The toothed wheel that measures logs on a harvester head is 8 mm thick and sits on a shaft's spigot against a flange. The cap holds it there from the free side. Seen from the wheel's outer face, the spigot ends 1 mm below the surface, and the flange behind the wheel has three M6 threads on a 42 mm circle, 7 mm deep. The wheel's teeth reach down to a radius of 55 mm and must sink freely into bark. There are 120 mm of room outward from the wheel. The spigot takes the wheel's 4.3 kN, so the cap sees clamping force and knocks from branch stubs. 70 a year are needed.

Because the spigot carries the wheel, the cap only has to clamp and to take knocks. It is turned from S355 bar and drilled, with a flat face toward the wheel; the spigot ends below the surface, so no recess is needed.

At 70 mm diameter it covers the three screws and stays 20 mm inside the roots of the teeth, so it does not hold the wheel off the bark. The body is 30 mm thick. With the wheel that gives the M6 screws a grip of 38 mm, and long screws lose less of their tension when paint and faces settle. Their heads sit on a flat shoulder round a nose of 28 mm diameter and 18 mm length. The rim is bevelled, so that stubs glance off.

CAD program (build123d, mm):

```python
"""Wheel cap."""

import math
from build123d import *

CLEARANCE = {3: 3.4, 4: 4.5, 5: 5.5, 6: 6.6, 8: 9, 10: 11, 12: 13.5, 16: 17.5, 20: 22}
WHEEL_SCREW_PCD = 42


def rounded_path(corners, closed):
    """Lines through the corners, with a tangent arc at each that has a radius."""
    points, ends, edges = [Vector(c[0], c[1]) for c in corners], [], []
    for k, (corner, point) in enumerate(zip(corners, points)):
        if len(corner) < 3:
            ends.append((point, point))
            continue
        back, on = (points[k - 1] - point).normalized(), (points[(k + 1) % len(points)] - point).normalized()
        half = math.radians(back.get_angle(on)) / 2
        reach, rise = corner[2] / math.tan(half), corner[2] / math.sin(half) - corner[2]
        ends.append((point + back * reach, point + on * reach))
        edges.append(Edge.make_three_point_arc(ends[-1][0], point + (back + on).normalized() * rise, ends[-1][1]))
    for k in range(0 if closed else 1, len(points)):
        if (ends[k][0] - ends[k - 1][1]).dot(points[k] - points[k - 1]) <= 0:
            raise ValueError(f"the radii at {corners[k - 1]} and {corners[k]} overlap")
        edges.append(Edge.make_line(ends[k - 1][1], ends[k][0]))
    return Wire(edges)


def outline(corners, plane=Plane.XY):
    with BuildSketch(plane) as sketch:
        add(Face(rounded_path(corners, True)))
    return sketch.sketch


def turned(corners):
    """The half section (radius, z) of a round piece."""
    return outline(corners, Plane.XZ)


with BuildPart() as part:
    revolve(turned([(0, 0), (35, 0), (35, 24), (30, 30), (14, 30), (14, 42), (10, 48), (0, 48)]), Axis.Z)
    with PolarLocations(WHEEL_SCREW_PCD / 2, 3):
        Hole(CLEARANCE[6] / 2)

result = part.part
```
